- Output hub of a small toy gearbox. It turns a rod pushed through it, and must slip at 0.17 N·m either way.
- Datum: the output axis; z = 0 at the case's joint.
- Rod: 6.35 mm, a cross of four ribs 1.86 mm thick with plain round ends; some rods also have a 3.7 mm round core. It is pushed in by hand and must not turn in the hub.
- Driving gear, z 5 to 10.2: a cavity of radius 13.3 up to z 8, with twelve notches of radius 2.51 centred 11.4 from the axis. Above z 8 the gear's bore runs on this hub.
- The case's bearing bore is 9.6 mm at z 15.5 and widens inward at 0.6° a side.
- Room below the gear: radius 8.1, down to z −10.4.
- 32 rpm, greased; 60,000 a year.

Slip, bearing and rod drive all fit in one acetal moulding, which is springy and runs well against the case.

The clutch is a ring 3 mm deep and 12.8 mm in radius, held by two spokes and split midway between them into four arms. Each arm tapers from 2.9 mm at its root to 1 mm, which spreads the bending, and ends in a bump that fills a notch. To click past, a bump must give 0.6 mm. Two arms face each way, so the slip torque is the same in both directions. At 0.17 N·m each bump carries about 0.17 / (4 × 0.0136) ≈ 3 N. The setting needs testing.

The journal is 9.4 mm at its end, with the bore's own 0.6° taper, so the play stays at 0.2 mm along its length.

Two blades reach down to z −10.2. Each has two square keys that straddle a rib of the rod. The rod's round end lifts the long blades by the keys' 30° ramps; torque pushes them edgewise and can't.

CAD program (build123d, mm):

```python
"""Clutch hub. Its blades key the output rod. Four tapered spring arms, two facing each way, drive it by their bumps from the output gear, and slip under overload."""

import math
from build123d import *

ROD_RIB = 1.86
KEY_BORE, KEY_Y, KEY_W, KEY_L, KEY_RAMP = 6.45, 2.25, 1, 2, 30
KEY_X, KEY_RUN = ROD_RIB / 2 + 0.03, (KEY_BORE / 2 - KEY_Y) / math.tan(math.radians(KEY_RAMP))
LEAST_DRAFT = 0.6
CASE_HALF = 15.5
JOURNAL_D, TRAIN_TOP, CLUTCH_FROM, CLUTCH_TO = 9.4, 10.2, 5, 8
NOTCH_AT = 11.4
NOTCH_R = 2.5
NOTCHES = 12
SPRING_R, SPRING_ROOT, SPRING_TIP, SPRING_GAP, SPRING_SPOKE, SPRING_FILLET = 12.8, 2.9, 1, 2, 2.5, 1.4  # the clutch's four arms
BUMP_AT = 180 / NOTCHES  # the bumps of two arms that face each other lie in neighbouring notches
HUB_DISC_R, HUB_BLADE_W, HUB_BLADE_T = 7, 9, 1.4
X = Vector(1, 0, 0)
Z = Vector(0, 0, 1)


def cos(a):
    return math.cos(math.radians(a))


def sin(a):
    return math.sin(math.radians(a))


def tan(a):
    return math.tan(math.radians(a))


def polar(r, a):
    return r * cos(a), r * sin(a)


def mirrored(half):
    """A closed outline from its half above the x axis."""
    return [(x, -y) for x, y in half] + list(half)[::-1]


def key_bore(back, root, tip):
    """A push-on hub's bore from its back to its blades' root, and a flat way on to the middle of the keys."""
    middle = key_middle(root, tip)
    with BuildPart() as part:
        with BuildSketch(Plane.XY.offset(middle)):
            Rectangle(2 * (KEY_X + KEY_W), KEY_BORE)
        extrude(amount=back - middle, taper=-LEAST_DRAFT)
        add(post(KEY_BORE, root, back, LEAST_DRAFT))
    return part.part


def key_middle(root, tip):
    return tip + math.copysign(KEY_RUN + KEY_L / 2, root - tip)


def key_blades(back, root, tip, width, thickness):
    """Two blades along z, of that section at the tip, each with two keys that have a ramp at both ends."""
    face, middle, draft = KEY_BORE / 2, key_middle(root, tip), lambda z: abs(tip - z) * tan(LEAST_DRAFT)
    with BuildPart() as blade:
        for z in (root, tip):
            with BuildSketch(Plane.XY.offset(z)):
                with Locations((0, face + draft(middle) + thickness / 2)):
                    Rectangle(width + 2 * draft(z), thickness + 2 * draft(z))
        loft()
        add(key_bore(back, root, tip), mode=Mode.SUBTRACT)
        with BuildSketch(Plane.YZ.offset(KEY_X), Plane.YZ.offset(-KEY_X - KEY_W)):
            with Locations((0, middle)):
                Polygon(*mirrored(((KEY_Y, KEY_L / 2), (face, KEY_L / 2 + KEY_RUN), (face + thickness / 2, KEY_L / 2 + KEY_RUN - 0.3))), align=None)
        extrude(amount=KEY_W)
    with BuildPart() as part:
        with PolarLocations(0, 2):
            add(blade.part)
    return part.part


def post(diameter, z0, z1, draft=1):
    """A round boss or well with draft: it has that diameter at z0 and widens toward z1."""
    wide = diameter / 2 + abs(z1 - z0) * tan(draft)
    return Solid.make_cone(diameter / 2, wide, abs(z1 - z0), Plane((0, 0, z0), x_dir=X, z_dir=Z * (z1 - z0)))


def corners(x, y):
    return [(a * x, b * y) for a in (-1, 1) for b in (-1, 1)]


end = CASE_HALF - 0.1
with BuildSketch() as windows:
    Ellipse(SPRING_R - SPRING_TIP, SPRING_R - SPRING_ROOT)
    Circle(HUB_DISC_R, mode=Mode.SUBTRACT)
    Rectangle(SPRING_SPOKE, 2 * SPRING_R, mode=Mode.SUBTRACT)
    fillet(windows.vertices().filter_by(lambda v: abs(v.X) < SPRING_SPOKE), SPRING_FILLET)
with BuildPart() as part:
    with BuildSketch(Plane.XY.offset(CLUTCH_FROM)):
        Circle(SPRING_R)
        with Locations(*corners(*polar(NOTCH_AT, BUMP_AT))):
            Circle(NOTCH_R)
        add(windows.sketch, mode=Mode.SUBTRACT)
        with PolarLocations(SPRING_R, 2):
            Rectangle(2 * NOTCH_R, SPRING_GAP, mode=Mode.SUBTRACT)
    extrude(amount=CLUTCH_TO - CLUTCH_FROM)
    add(post(JOURNAL_D, end, CLUTCH_TO, LEAST_DRAFT))
    chamfer(part.edges().sort_by(Axis.Z)[-1], 0.2)
    add(key_bore(end, CLUTCH_FROM, -TRAIN_TOP), mode=Mode.SUBTRACT)
    add(key_blades(end, CLUTCH_FROM, -TRAIN_TOP, HUB_BLADE_W, HUB_BLADE_T))

result = part.part
```
